A clamp's cam presses with 2,400 N through a flat plastic washer onto this pad, and the pad presses on a rocking clamp arm. The arm's crest is a cylinder of 12 mm radius, 32.5 mm wide, split by a window up to 17.7 mm wide for the M10 bolt; it rocks from −10° to 32° under the pad. The washer is 32 mm across the arm and 43 mm along it, and turns on the pad while the lever is spun. The pad must keep its place over the arm when the arm is swung round the bolt. Two go into each jig, 5,000 a year, and they are in plain view.

The pad is a short bridge over the arm's window. Its underside is flat, so the round crest can rock beneath it, and its top is flat for the washer.

I die cast it in zinc and paint it. The plate is 40 × 32 mm and 5.5 mm thick. Half the load rests about 12 mm to each side of the bolt. Beside the hole 21 mm of width remains, so bending is 1,200 N × 12 mm / 107 mm³ = 135 MPa. Zinc die-casting alloys yield above 200 MPa. At 4 mm thick it would be 255 MPa.

Two rounded cheeks hang 7 mm down outside the arm, with about 0.4 mm of play on each side. They make the pad turn with the arm and leave it free to rock. The hole tapers from 10.8 to 10.3 mm, which gives the core its draft and still guides on the bolt.

The part in OpenSCAD (millimetres):

```openscad
// Swivel pad.

$fn = 96;

SIDES = [-1, 1];
BOLT_D = 10;
ARM_W = 35;
SWIVEL_T = 5.5;

PLATE = [40, 32];
PLATE_R = 3;
RIB = [3.4, 34];
RIB_H = 8;
eps = 0.01;

module ribs() {
    inset = RIB_H * tan(2);
    for (s = SIDES)
        translate([s * 18.3, 0, 0])
            mirror([0, 0, 1])
                linear_extrude(height = RIB_H,
                               scale = [1 - 2 * inset / RIB[0], 1 - 2 * inset / RIB[1]])
                    square(RIB, center = true);
}

module barrel() {
    translate([0, 0, 7])
        rotate([0, 90, 0])
            cylinder(r = 14, h = 2 * ARM_W, center = true);
}

module plate() {
    hull()
        for (x = SIDES, y = SIDES)
            translate([x * (PLATE[0] / 2 - PLATE_R), y * (PLATE[1] / 2 - PLATE_R), 0])
                cylinder(r1 = PLATE_R, r2 = PLATE_R - SWIVEL_T * tan(3), h = SWIVEL_T);
}

module bore() {
    r = (BOLT_D + 0.8) / 2;
    translate([0, 0, -eps])
        cylinder(r1 = r - (SWIVEL_T + eps) * tan(2.5),
                 r2 = r + eps * tan(2.5),
                 h = SWIVEL_T + 2 * eps);
}

difference() {
    union() {
        intersection() {
            ribs();
            barrel();
        }
        plate();
    }
    bore();
}
```
